Four 5 mm cables pass through the middle of a robot's forearm joint, and this part keeps them off the spinning input shaft around them. It fixes to the floor of the hollow neck, which has a 27.2 mm hole, three M3 threads on a 37 mm circle and, outside those, 7 mm screw heads on a 57 mm circle; measured back from that floor, the shaft's 29 mm bore runs from 28 to 79 mm, and the belt pulley on its end stops at 91 mm. The shaft turns at up to 1,875 rpm while the neck only swings, and the yearly need is 300.

Only the cables load this tube, so it can be thin. What matters is that it runs true in a 29 mm bore. It is turned from thick-walled 6061 tube in one piece with its flange, and anodised.

An outside diameter of 27 mm leaves 1 mm all round to the shaft. The 2 mm wall gives a 23 mm bore, and four 5 mm cables pack into about 12 mm, so they can shift as the joint turns. At 95 mm long, it ends 4 mm past the pulley, so the cables leave it clear of the pulley's edge.

The flange is 46 mm across and 3 mm thick, which leaves 2 mm to the ring of screw heads. Three 3.4 mm holes take its screws. Both ends of the bore are chamfered by 0.5 mm, where cables bend over them.

The part in build123d (millimetres):

```python
"""J4 cable tube."""

import math
from typing import NamedTuple
from build123d import *

LEAD_IN = 0.5


def polar(r, angle, about=(0, 0)):
    return about[0] + r * math.cos(math.radians(angle)), about[1] + r * math.sin(math.radians(angle))


def ring(r, count, start=0):
    return [polar(r, start + 360 * k / count) for k in range(count)]


def top(z):
    return Plane.XY.offset(z)


def under(z):
    return Plane((0, 0, z), (1, 0, 0), (0, 0, -1))


def rod(plane, r, z0, z1, at=(0, 0)):
    return Solid.make_cylinder(r, z1 - z0, Plane(plane.from_local_coords((*at, z0)), plane.x_dir, plane.z_dir))


def cut(*solids):
    add(list(solids), mode=Mode.SUBTRACT)


CLEARANCE = {3: 3.4, 4: 4.5, 5: 5.5, 6: 6.6, 8: 9}


class Holes(NamedTuple):
    """Holes that start in a plane whose normal points out of the metal."""

    plane: Plane
    spots: list
    d: float
    depth: float
    through: bool = False


def drill(*rows):
    cut(*(rod(h.plane, h.d / 2, -h.depth, 0, spot) for h in rows for spot in h.spots))


def broken(section, *corners_at, size=LEAD_IN):
    """The section with chamfers at those of its corners."""
    out = []
    for k, p in enumerate(section):
        ways = [(Vector(*q) - Vector(*p)).normalized() * size for q in (section[k - 1], section[(k + 1) % len(section)])]
        out += [(p[0] + w.X, p[1] + w.Y) for w in ways] if k in corners_at else [p]
    return out


def spin(section):
    with BuildSketch(Plane.XZ) as half:
        Polygon(*section, align=None)
    revolve(half.sketch, axis=Axis.Z)


NECK_FLOOR = 45.5
J4_TUBE = (27, 23, 46, 3, 95)
NECK_TUBE_THREADS = Holes(top(NECK_FLOOR), ring(18.5, 3, 60), 3, 7)
SEAL_LEAD, SEAL_LEAD_SLANT = {30: 27.3, 45: 41.6}, 20  # tip diameters and slant of tubes that enter a lip seal, DIN 3760; this 27 mm tube meets no seal, and its tip is just 2 * LEAD_IN smaller, at the same slant


def tube_section(d, inside, flange_d, flange_t, length):
    """A cable tube; its flange seats on z = 0."""
    tip_r = SEAL_LEAD.get(d, d - 2 * LEAD_IN) / 2
    cone = [(d / 2, length - (d / 2 - tip_r) / math.tan(math.radians(SEAL_LEAD_SLANT))), (tip_r, length)]
    return broken([(inside / 2, -flange_t), (flange_d / 2, -flange_t), (flange_d / 2, 0), (d / 2, 0), *cone, (inside / 2, length)], 0, 6)


J4_TUBE_SECTION, J4_TUBE_HOLES = tube_section(*J4_TUBE), Holes(under(-J4_TUBE[3]), NECK_TUBE_THREADS.spots, CLEARANCE[3], J4_TUBE[3], True)


def drilled(section, *holes):
    with BuildPart() as piece:
        spin(section)
        drill(*holes)
    return piece.part


result = drilled(J4_TUBE_SECTION, J4_TUBE_HOLES)
```
